At the tail of a cargo drone, one cross-piece joins two arm hinges to two lengthwise beams. From the midpoint between the hinges, with x across, y forward and z up, the hinge forks seat at x = ±186, y = 16, z = 2 mm on faces that look 30° rearward of sideways and 3.5° down, each with four M6 threads on a 42 mm square rolled 13° with its tail side down, a 36 mm cable way and, 31 mm tailward of its centre along the same roll, a 5 mm lock sensor that reaches 22 mm past the seat into the cross-piece; the beams, 32 × 70 mm, end at x = ±181, y = 92, z = −1, climb 8.5° toward the tail, and have M5 threads at ±11 and ±30 mm from their centres, with cable ducts between. Each fork brings 285 N m at full thrust, a tail bracket below and cover posts above share four M4 positions at x = ±46, y = −16 and 68, cables to a radar and a parachute below pass down 122 mm to one side at y = 50, and 2,000 are needed a year for use in rain.

Faces at several compound angles would take long to mill from solid, and a welded box would distort. At 2,000 a year I cast it in a gravity die in A356, heat treated, and then only drill it.

It is a box 90 mm tall, open at the top, so one core draws straight out and a hand reaches the screws. The slopes help: the fork faces lean 3.5° and the beam faces 8.5°, which is draft already. The other sides get 1.5°.

Wall thickness follows load. Each fork's 285 N m puts about 285 / 0.042 = 6.8 kN on a pair of M6 screws, so those end walls are 11 mm. The outer sides are 7.5 mm, the beam wall 5 mm, and the floor and tail wall 3.5 mm. Four posts, 14 mm deep with the floor, give the M4 threads length from both ends. The seats are used as cast, so the die sets the arm angles.

CAD program (CadQuery, mm):

```python
"""Rear member, drawn upside down from the midpoint between the hinges: Z points down, Y forward, and the open top is at -Z.

It shares its lines with the front member, so here DOWN points up, MEMBER_FRONT is the tail side and MEMBER_BACK the beam side.
The two COVER_TAPS hold nothing at the tail; the cover's posts stand on the DECK_TAPS.
"""

from math import cos, radians, sin, tan
import cadquery as cq

CLEAR = {2.5: 2.9, 3: 3.4, 4: 4.5, 5: 5.5, 6: 6.6}
DRAFT = 1.5
BOTH = (1, -1)
HINGE_X, HINGE_Y, HINGE_Z = 214, 340, 630
MID_Z = 668
ARM_SWEEP = 30
DIHEDRAL = 3.5  # the rear arms fall
HINGE_ROLL = 13  # rear arms fold up
HINGE_GAP = 23
FLANGE_T = 9
CABLE_WAY, FORK_SCREW_AT = 36, 21
SENSOR_Y = -31
MEMBER_HALF, MEMBER_FRONT, MEMBER_SIDE, MEMBER_BACK = 45, -33, 207, 92
DECK_T, END_WALL, SIDE_WALL, BEAM_WALL = 3.5, 11, 7.5, 5  # each end wall takes 285 Nm at full thrust
POWER_Y, POWER_SCREWS, POST_DROP = 26, (46, 42), 14
DECK_WAY, COVER_POST = (122, 50), (178, 52)
BEAM_X = 181
BEAM_SLOPE = 8.5
BEAM_SCREWS = (11, 30)
BEAM_WAY = 14
BEAM_WAY_D = 22


def slope(angle):
    return tan(radians(angle))


def corners(x, y):
    return [(i * x, j * y) for i in BOTH for j in BOTH]


def outward(bearing, lean):
    """The way a face looks, from its bearing in plan and its lean above the level."""
    b, a = radians(bearing), radians(lean)
    return cq.Vector(cos(a) * cos(b), cos(a) * sin(b), sin(a))


def stud(at, d, z0, z1, draft=DRAFT):
    """A round boss: d across at z0, narrowing toward z1 below it."""
    height = z0 - z1
    cone = cq.Solid.makeCone(d / 2 - height * slope(draft), d / 2, height, cq.Vector(*at, z1))
    return cq.Workplane(obj=cone)


FORK_BACK = -HINGE_GAP - FLANGE_T
FORK_SEAT = cq.Vector(HINGE_X, 0, 0) + outward(-ARM_SWEEP, DIHEDRAL) * FORK_BACK
BEAM_HALF = (HINGE_Y - MEMBER_BACK) * cos(radians(BEAM_SLOPE)) + (MID_Z - HINGE_Z) * sin(radians(BEAM_SLOPE))
DECK_POSTS = [(x, y + POWER_Y) for x, y in corners(*POWER_SCREWS)]
COVER_POSTS = [(side * COVER_POST[0], COVER_POST[1]) for side in BOTH]


def member_block(share, radius, past):
    """The member's outside (share 0) or its room (share 1), reaching so far past the open side."""
    walls = [
        (cq.Vector(0, MEMBER_FRONT, 0), -90, DRAFT, DECK_T),
        (FORK_SEAT, -ARM_SWEEP, DIHEDRAL, END_WALL),
        (cq.Vector(MEMBER_SIDE, 0, 0), 0, DRAFT, SIDE_WALL),
        (cq.Vector(0, MEMBER_BACK, 0), 90, BEAM_SLOPE, BEAM_WALL),
    ]
    block = (
        cq.Workplane("XY", origin=(0, 0, -MEMBER_HALF - past))
        .rect(1200, 1200)
        .extrude(2 * MEMBER_HALF + past - DECK_T * share)
    )
    for at, bearing, lean, wall in walls:
        normal = outward(bearing, lean)
        face = cq.Plane(origin=at - normal * (wall * share), normal=normal)
        inside = cq.Workplane(face).rect(1200, 1200).extrude(-600)
        block = block.intersect(inside)
        if at.x:
            block = block.intersect(inside.mirror("YZ"))
    return block.edges("not <Z").fillet(radius)


# casting
under = MEMBER_HALF - DECK_T
member = member_block(0, 4, 0).cut(member_block(1, 2, 1))
for post in DECK_POSTS:
    member = member.union(stud(post, 9.4, under, MEMBER_HALF - POST_DROP, 3))
for post in COVER_POSTS:
    member = member.union(stud(post, 9, under, MEMBER_HALF - 7, 4))

# fork seats: cable way, screws and sensor
fork_bores = (
    cq.Workplane("YZ", origin=(FORK_BACK, 0, 0))
    .circle(CABLE_WAY / 2)
    .pushPoints(corners(FORK_SCREW_AT, FORK_SCREW_AT))
    .circle(CLEAR[6] / 2)
    .pushPoints([(SENSOR_Y, 0)])
    .circle(8 / 2)
    .extrude(-(END_WALL + 0.5))
    .rotate((0, 0, 0), (1, 0, 0), -HINGE_ROLL)
    .rotate((0, 0, 0), (0, 1, 0), -DIHEDRAL)
    .rotate((0, 0, 0), (0, 0, 1), -ARM_SWEEP)
    .translate((HINGE_X, 0, 0))
)

# beam ends: two ways and four screws each
beam_bores = (
    cq.Workplane("XZ", origin=(0, -BEAM_HALF, 0))
    .pushPoints([(0, level * BEAM_WAY) for level in BOTH])
    .circle(BEAM_WAY_D / 2)
    .pushPoints(corners(*BEAM_SCREWS))
    .circle(CLEAR[5] / 2)
    .extrude(BEAM_WALL + 0.5)
    .rotate((0, 0, 0), (1, 0, 0), BEAM_SLOPE)
    .translate((BEAM_X, HINGE_Y, MID_Z - HINGE_Z))
)

for bores in (fork_bores, beam_bores):
    member = member.cut(bores).cut(bores.mirror("YZ"))

# deck
member = (
    member.copyWorkplane(cq.Workplane("XY", origin=(0, 0, MEMBER_HALF)))
    .pushPoints([
        *[(side * DECK_WAY[0], DECK_WAY[1]) for side in BOTH],
        (0, POWER_Y),  # takes the sprue's stub off the deck
    ])
    .hole(24, DECK_T + 0.5)
    .pushPoints(DECK_POSTS)
    .hole(4, POST_DROP + 2)
    .pushPoints(COVER_POSTS)
    .hole(4, 9)
)

result = member
```
